The back half of a robot's head is what technicians take off to reach the electronics. Positions are from the head's centre, which lies in the upright seam between the halves.

- Front half at the seam: 172 mm high, with flat ear seats 142 mm to each side.
- Its four bosses, 9 mm across with M4 threads, stand at 112 mm sideways and 29 mm up and down. They end 22 mm in front of the seam.
- Ear caps: a 44 mm stem passes through each seat, half in either head part, with a 50 mm disc behind. The wall between cap and disc may be 3.2 mm at most.
- Neck: about 101 mm across, upright through the centre, entering from below. The head nods 15 degrees each way.
- Inside, a bracket reaches 28 mm behind the seam.
- The whole head weighs 0.75 kg.
- Painted, wiped daily, 300 a year.

The shell has to locate on the front half, trap the ears and open with a screwdriver from behind. Moulded ABS gives tubes, cups and skin in one shot.

The skin is 2.5 mm thick, which fits the ears' 3.2 mm grooves. Half-round notches of 44.3 mm close round the stems, so the ears need no screws.

Four tubes run forward from the back of the head and end in cups, 24 mm past the seam. Each cup is 9.3 mm wide and slips over a 9 mm boss, which lines the halves up. M4 screws go down 7.6 mm bores to a 2.5 mm floor in front of the seam, so short screws do and their heads lie deep. The tube walls are about 2.4 mm. Inside radii are 1.5 mm at the ear seats but only 0.7 mm at the tubes, where more plastic would sink the skin.

The neck opening has a radius of 55 mm, over 4 mm clear all round when level. Its edges lean 4 degrees where they reach the seam, so the mould shuts cleanly.

The model, in build123d:

```python
"""Head rear. The head's frame: origin at the head's centre, in the seam; x across, y up, z forward."""

import math
from bisect import bisect
from functools import cache
from itertools import accumulate
from build123d import *

def tan(degrees):
    return math.tan(math.radians(degrees))


def corners(x, y, at=(0, 0)):
    return [(at[0] + i * x, at[1] + k * y) for i in SIDES for k in SIDES]


CLEAR = {3: 3.4, 4: 4.5, 5: 5.5, 6: 6.6, 8: 9}  # ISO 273 medium
SIDES = (1, -1)  # the robot's left, then its right
MOULDED = 2.5  # wall of the mouldings
CORNER_R, ROOT_R = 1.5, 0.7  # inside the head: between its walls, and round its bosses, where more would sink the skin
SHUT_OFF = 4  # lean of the faces on which a mould's cavity shuts on its core
HEAD_ROWS = [(0, 86, 95, 2.5), (35, 83, 93, 2.5), (70, 74, 86, 2.5), (100, 62, 74, 2.4), (122, 51, 58, 2.2), (146, 34, 35, 2)]  # x, half height, half depth, fullness
EAR_X = 142
EAR_STEM = 44
THROAT_R = 55
HEAD_SCREWS = corners(112, 29)
HEAD_JOINT = 22
HEAD_BOSS_D, HEAD_TUBE_D = 9, 13.2


def section(x, y0, y1, z0, z1, n, slope, side):
    """The outline across X at x, widest at z = 0. n: 2 an ellipse, 6 nearly square, above and below. Both halves lean in by slope, the draft."""
    y, half, edges = (y0 + y1) / 2, (y1 - y0) / 2, []
    for high, power in zip((z1, z0), n):
        lean = min(slope * abs(high), 0.6 * half)
        turns = [k * math.pi / 400 for k in range(401)]
        rise = [abs(math.sin(t)) ** (2 / power) if 0 < k < 400 else 0 for k, t in enumerate(turns)]
        fine = [Vector(x, y + (half - lean * r) * math.copysign(abs(math.cos(t)) ** (2 / power), math.cos(t)), high * r) for t, r in zip(turns, rise)]
        run = [0, *accumulate((b - a).length for a, b in zip(fine, fine[1:]))]
        spots = [(bisect(run, s := run[-1] * k / 12) - 1, s) for k in range(1, 12)]
        points = [fine[0], *(fine[i] + (fine[i + 1] - fine[i]) * ((s - run[i]) / (run[i + 1] - run[i])) for i, s in spots), fine[-1]]
        ways = [Vector(0, -lean, way * high).normalized() * (run[-1] / 12) for way in SIDES]
        edges.append(Edge.make_spline(points, ways, parameters=list(range(13)), scale=False))
    return Wire([edges[side < 0], Edge.make_line((x, y0, 0), (x, y1, 0))] if side else edges)


def domed(row, depth):
    """Rows that close an end over depth."""
    x, y0, y1, z0, z1, *n = row
    y = (y0 + y1) / 2
    return [(x + depth * (1 - math.sqrt(1 - f * f)), y + (y0 - y) * f, y + (y1 - y) * f, z0 * f, z1 * f, *n) for f in (0.12, 0.2, 0.3, 0.4, 0.5, 0.6, 0.7, 0.8, 0.87, 0.93, 0.97, 0.99, 1)]


def evened(rows, count):
    """Rows at even steps, on curves through the given ones that never overshoot them."""
    steps = [math.hypot(b[0] - a[0], max(abs(v - u) for u, v in zip(a[1:5], b[1:5]))) for a, b in zip(rows, rows[1:])]
    rates = [[(v - u) / h for u, v in zip(a, b)] for a, b, h in zip(rows, rows[1:], steps)]
    slopes = [rates[0], *([2 * p * q / (p + q) if p * q > 0 else 0 for p, q in zip(a, b)] for a, b in zip(rates, rates[1:])), rates[-1]]
    out = []
    for i in range(count):
        s, k = i * sum(steps) / (count - 1), 0
        while k < len(steps) - 1 and s > steps[k]:
            s, k = s - steps[k], k + 1
        t, h = s / steps[k], steps[k]
        out.append([(1 + 2 * t) * (1 - t) ** 2 * a + t * (1 - t) ** 2 * h * p + t * t * (3 - 2 * t) * b + t * t * (t - 1) * h * q for a, b, p, q in zip(rows[k], rows[k + 1], slopes[k], slopes[k + 1])])
    return out


def body(rows, count, wall=0.0, side=0, start=0, end=0, draft=1.5):
    """A smooth solid along X through rows (x, y0, y1, z0, z1, n above, n below), wall inside them. start, end: depth of a dome there. side: only the half above or below z = 0."""
    def slope(some, k, i):
        a, b = some[max(k - 1, 0)], some[min(k + 1, len(some) - 1)]
        return (b[i] - a[i]) / (b[0] - a[0])

    rows = [(r[0], *(r[i] + wall * math.hypot(1, slope(rows, k, i)) * (1 if i % 2 else -1) for i in range(1, 5)), *r[5:]) for k, r in enumerate(rows)]
    if start:
        rows = domed((rows[0][0] + wall, *rows[0][1:]), start - wall) + rows[1:]
    if end:
        rows = rows[:-1] + domed((rows[-1][0] - wall, *rows[-1][1:]), wall - end)[::-1]
    rows = evened(rows, count)
    steep = [min(math.hypot(1, max(abs(slope(rows, k, 1)), abs(slope(rows, k, 2)))), 4) for k in range(len(rows))]
    return Solid.make_loft([section(*r[:5], r[5:], tan(draft) * s, side) for r, s in zip(rows, steep)])


def post(at, z0, z1, d, draft=0.0):
    """A round post from z0, where it is d across, to z1; it widens by draft on the way."""
    plane = Plane((*at, z0), (1, 0, 0), (0, 0, 1 if z1 > z0 else -1))
    high = abs(z1 - z0)
    return Solid.make_cone(d / 2, d / 2 + high * tan(draft), high, plane) if draft else Solid.make_cylinder(d / 2, high, plane)


def moulding(skin, room, inside=(), outside=()):
    """A shell: its skin less its room, with bosses and ribs inside, less the recesses and holes that open outward."""
    with BuildPart() as shell:
        add(skin)
        add(room, mode=Mode.SUBTRACT)
        for feature in inside:
            add(feature)
        for feature in outside:
            add(feature, mode=Mode.SUBTRACT)
    return shell.part


@cache
def head_form(wall, side):
    """Half of the head, with flat, drafted seats for the ears."""
    rows = [(k * x, -h, h, -d, d, n, n) for k, some in ((-1, HEAD_ROWS[:0:-1]), (1, HEAD_ROWS)) for x, h, d, n in some]
    with BuildPart() as head:
        add(body(rows, 21, wall, side))
        with BuildSketch():
            Rectangle(2 * (EAR_X - wall), 300)
        extrude(amount=side * 120, taper=1, mode=Mode.INTERSECT)
    return head.part


def throat():
    """The opening for the neck, in the head's frame; its arcs run out to the seam on leaning tangents."""
    with BuildPart() as opening:
        with BuildSketch(Plane.XZ.offset(35)):
            with BuildLine():
                arc = CenterArc((0, 0), THROAT_R, SHUT_OFF, 180 - 2 * SHUT_OFF)
                for end, side in enumerate(SIDES):
                    Line(arc @ end, (side * THROAT_R * math.hypot(1, tan(SHUT_OFF)), 0))
                mirror(about=Plane.XZ)
            make_face()
        extrude(amount=70)
    return opening.part


def head_openings():
    return [throat(), *(Solid.make_cylinder(EAR_STEM / 2 + 0.15, 20, Plane((s * (EAR_X - 12), 0, 0), z_dir=(s, 0, 0))) for s in SIDES)]


def head_room(side, bosses):
    """The room in half of the head, rounded at the ears' seats and round the bosses' roots."""
    with BuildPart() as room:
        add(head_form(MOULDED, side))
        fillet([e for e in room.edges() if side * e.center().Z > 1], CORNER_R)
        add(bosses, mode=Mode.SUBTRACT)
        fillet([e for e in room.edges(Select.NEW) if side * e.center().Z > 1 and e.length > math.pi * HEAD_BOSS_D], ROOT_R)
    return room.part


def head_rear_features():
    tubes, bores = [], []
    for p in HEAD_SCREWS:
        tubes.append(post(p, 0, HEAD_JOINT + 2, HEAD_TUBE_D, -1.05).cut(post(p, HEAD_JOINT, HEAD_JOINT + 3, 9.3)))  # the front half's boss sits in this cup
        bores.append(post(p, HEAD_JOINT - MOULDED, -100, 7.6, 1.05).fuse(post(p, HEAD_JOINT - MOULDED, HEAD_JOINT, CLEAR[4])))
    room = head_room(-1, [post(p, 0, -100, HEAD_TUBE_D, 1.05) for p in HEAD_SCREWS])
    return head_form(0, -1), room.fuse(*head_openings()), tubes, bores


result = moulding(*head_rear_features())
```
